In a toy's battery box, neighbouring AA cells must be joined in series, plus to minus, by a part that snaps in without solder.

It sits on a plastic partition 2.0 mm thick, whose top is rounded to a 0.8 mm radius along both faces. Measure from the partition's top edge and from its face toward the cells. The two cell axes are 14.6 mm apart and 11 mm below the top; the cells' ends lie 2.45 mm from the face. At the plus cell, two plastic shoulders 6.4 mm apart leave the only way to the nub. On the partition's back, two upright ribs stand 21.0 mm apart. The lid comes down to 0.7 mm above the top edge.

Each cell needs a contact force of about 2 N with some 0.85 mm of spring travel. Current is at most 0.52 A. Cells are changed many times, and the part must not lift out with them. Count on 150,000 a year.

A strip folded over the partition needs no fastener, so the part is a saddle with two fingers, stamped and bent from 0.2 mm spring steel and nickel-plated against corrosion. Over the top edge it takes 0.2 mm of the 0.7 mm under the lid.

The fingers are 6 mm wide, to pass between the shoulders 6.4 mm apart, and stand 14.6 mm apart like the cells. From a short flat on the partition each slopes about 9.3 mm out to the cell's axis. Its stiffness is 3 × 200,000 × 0.004 / 9.3³ = 3.0 N/mm, so 0.85 mm of travel gives up to 2.5 N at about 580 MPa, which spring steel takes without a set. Each tip turns back in a short lip, so a cell slides in over a rounded bend. A finger bent only to meet its cell, 2.48 mm from the partition's face, would be pressed back just 0.03 mm, with about 0.1 N. So each is bent 5.3° further out at its root: its bend stands 3.3 mm from the face when free, and the cell's end, at 2.45 mm, presses it back 0.85 mm.

The back leg is 6 mm long and 20.6 mm wide, and drops between the ribs. A barb on each edge stands out 0.45 mm and bites about 0.25 mm into its rib. The barbs slope for pushing in and are square against pulling out.

The part in build123d (millimetres):

```python
"""Bridge contact. Joins two neighbouring cells by two sprung fingers."""

from math import cos, radians, sin
from build123d import *

CELL_LONG = 50.3
CELL_PITCH = 14.6
CELL_Z = 9.5
PARTITION_X = 27.6
PARTITION = 2.0
PARTITION_Z = 20.5
STRIP, STRIP_BEND = 0.2, 0.8
FINGER_WIDE, CONTACT_BACK, CONTACT_FLAT = 6.0, 6.0, 2.0
FINGER_DROP = PARTITION_Z - CELL_Z
FINGER_RISE = PARTITION_X - CELL_LONG / 2 - STRIP + 0.07  # with a cell in place, to the corner before it is rounded
FINGER_TAIL, FINGER_TAIL_ANGLE = 1.2, 20  # a short lip, which clears the partition even when a reversed cell's nub presses the finger back
FINGER_PRELOAD = 5.3  # degrees: a free finger stands this much further out than with a cell in place, which presses it back 0.85
BARB_HIGH, BARB_DROP, BARB_LONG = 0.45, 3.0, 2.4  # on both edges of a bridge's back leg; they bite into the guide ribs
BRIDGE_WIDE = CELL_PITCH + FINGER_WIDE


def polar(r, angle):
    return r * cos(radians(angle)), r * sin(radians(angle))


def contact_line(*back_leg):
    """Corners (y, z) of the middle of the free strip: up its back leg, over the partition, and out past the cell's end."""
    half = STRIP / 2
    tail_y, tail_z = polar(FINGER_TAIL, 180 + FINGER_TAIL_ANGLE - FINGER_PRELOAD)
    finger = Vector(CONTACT_FLAT - FINGER_DROP, FINGER_RISE).rotate(Axis.Z, -FINGER_PRELOAD)  # from its root
    apex = (finger.X - CONTACT_FLAT, half + finger.Y)
    return [*back_leg, (half, BACK_Z), (half, half), (-CONTACT_FLAT, half), apex, (apex[0] + tail_y, apex[1] + tail_z)]


BACK_Z = -PARTITION - STRIP / 2
BRIDGE_LINE = contact_line((-CONTACT_BACK, BACK_Z))


def contact_strip(line, wide):
    with BuildPart() as strip:
        with BuildSketch(Plane.YZ):
            with BuildLine():
                FilletPolyline(*line, radius=STRIP_BEND + STRIP / 2)
            trace(line_width=STRIP)
        extrude(amount=wide / 2, both=True, dir=(1, 0, 0))
    return strip.part


GAP_TOP, GAP_CORNER = 1 - CONTACT_FLAT, 0.5

a = BRIDGE_WIDE / 2
with BuildPart() as contact:
    add(contact_strip(BRIDGE_LINE, BRIDGE_WIDE))
    with BuildSketch(Plane.XY.offset(-PARTITION - STRIP)):
        Polygon((a, -BARB_DROP), (a, -BARB_DROP - BARB_LONG), (a + BARB_HIGH, -BARB_DROP - STRIP), (a + BARB_HIGH, -BARB_DROP), align=None)
        mirror(about=Plane.YZ)
    extrude(amount=STRIP, dir=(0, 0, 1))
    with BuildSketch(Plane.XY.offset(-STRIP)):
        with Locations((0, GAP_TOP - FINGER_DROP)):
            RectangleRounded(CELL_PITCH - FINGER_WIDE, 2 * FINGER_DROP, GAP_CORNER)
    extrude(amount=2 * FINGER_RISE, mode=Mode.SUBTRACT)

result = contact.part
```
